The front part of a drone station's landing deck covers two batteries and has to come off quickly for changing them, while a 1.1 kg aircraft stands with two feet on it. From the deck's middle (x right, y rear, mm) it rests on a flange that begins at y -66 and has M3 threads at x ±80, y -55, and on two brackets 28 mm wide at x ±160, y -193 to -173; the rear panel's edge lies at y -35.5. The case's opening is at x ±217 and y -210, where at least 8 mm must stay free for cooling air, and nothing may stand up under the aircraft's feet. It is used outdoors, 100 a year.

Only two threads are offered, and two screws are enough: the flange holds the rear edge and the brackets carry the front, where the panel just rests.

It is a flat 3 mm sheet of 5052, laser cut and painted. The countersinks are 1.65 mm deep, so M3 heads lie flush with 1.35 mm of metal below; in 2 mm sheet only 0.35 mm would be left.

The panel is 416 mm wide and 163.5 mm long. That leaves 9 mm at the sides and 10 mm in front for the air, and a 1 mm seam behind.

With the screws out, it has to be lifted from a nearly flush deck. Each front corner therefore has a 24 x 19 mm notch for a finger, with 8 mm radii. All outer edges are chamfered 0.4 mm on both faces, for hands and for the coating.

The model, in CadQuery:

```python
"""Front panel."""

import cadquery as cq

DECK_W = 416
DECK_L = 400
DECK_T = 3
EDGE_BREAK = 0.4  # round both faces of the panel
SEAM_Y, SEAM_GAP = -36, 1
NOTCH_W, NOTCH_L, NOTCH_R = 24, 19, 8
FRONT_SCREWS = [(-80, -55), (80, -55)]
M3_CLEAR = 3.4
SINK_D = 6.7


def countersink(body, spots):
    """Countersinks for ISO 10642 M3."""
    top = body.faces(">Z").workplane(origin=(0, 0, 0))
    return top.pushPoints(spots).cskHole(M3_CLEAR, SINK_D, 90)


x, y, seam = DECK_W / 2, -DECK_L / 2, SEAM_Y - SEAM_GAP / 2
half = [(x, seam), (x, y + NOTCH_L), (x - NOTCH_W, y + NOTCH_L), (x - NOTCH_W, y)]  # a finger notch at each front corner
panel = (
    cq.Workplane("XY")
    .polyline([(-u, v) for u, v in half] + half[::-1])
    .close()
    .extrude(DECK_T)
    .edges("|Z")
    .filter(lambda edge: edge.Center().y < seam - 1)
    .fillet(NOTCH_R)
    .faces("|Z")
    .edges()
    .chamfer(EDGE_BREAK)
)
panel = countersink(panel, FRONT_SCREWS)

result = panel
```
